The sensor head of a hospital robot needs a front pane that hides what is behind it and lets it see. 500 a year.

All positions are from the middle of the head's front, with up as plus. The pane lies in a recess 94.4 mm square with 24.2 mm corners, on a ledge 5.2 mm wide; the recess will be made as deep as your pane is thick, so that it ends flush. Behind it are two cameras at 16 mm to each side and 22 up, one for colour and one for 940 nm, and a 60 GHz radar at 27 down. A thermal sensor sits at 4 down. Its lens, 9.3 mm across, reaches forward into the plane of the pane, and it sees only long-wave infrared, which plastics and glass block. A shade of soft black foam, 12 mm thick, sticks to the back of the pane and is squeezed to 8.5 mm against this sensor's face, with a 9.7 mm hole for the lens. Staff wipe the front with disinfectant every day.

Three of the four sensors can look through a smoked plastic; the radar decides how thick it is. At 60 GHz the wave is 5.0 mm long in air and about 3.0 in polycarbonate. A pane of half a wave, 1.5 mm, reflects least, so I use 1.5 mm smoked PC sheet.

The outline is 94 mm square with 24 mm corners, which leaves 0.2 mm all round in the recess and covers 5 mm of the ledge for the adhesive. The thermal sensor gets an open hole of 10 mm, 4 mm below the middle, with 0.35 mm round its lens. That gap is open, and a wet cloth can press disinfectant into it; the pane alone doesn't stop this. The foam shade does, since it is stuck to the pane and squeezed against the sensor's face all round the lens, but only if its foam is closed-cell: open cells would soak the disinfectant up and pass it on to the electronics. So I ask the shade's designer for closed-cell EPDM foam, still 12 mm thick, and in a soft grade, since it pushes on the pane's adhesive for as long as it is squeezed. The pane suits it: the shade's 9.7 mm hole is smaller than the pane's 10, so the foam is stuck down right up to the hole's edge.

The pane is flat, with one outline and one hole, so a steel-rule die cuts it from sheet in one stroke, at little tool cost. How the sheet stands up to the disinfectant, most of all at its cut edges, is to be tested.

The model, in CadQuery:

```python
"""Head window. Smoked, so that the cameras see through it; its thickness lets the 60 GHz radar through, and the thermal sensor has an opening."""

import cadquery as cq

HEAD_WINDOW = (94, 24, 1.5)
THERMAL_AT = (0, -4)
THERMAL_D = 10  # the shade behind it must be of closed-cell foam, to seal the gap round the lens

side, radius, thick = HEAD_WINDOW
window = (
    cq.Workplane("XY")
    .box(side, side, thick, centered=(True, True, False))
    .edges("|Z")
    .fillet(radius)
    .cut(cq.Workplane("XY").center(*THERMAL_AT).circle(THERMAL_D / 2).extrude(thick))
)

result = window
```
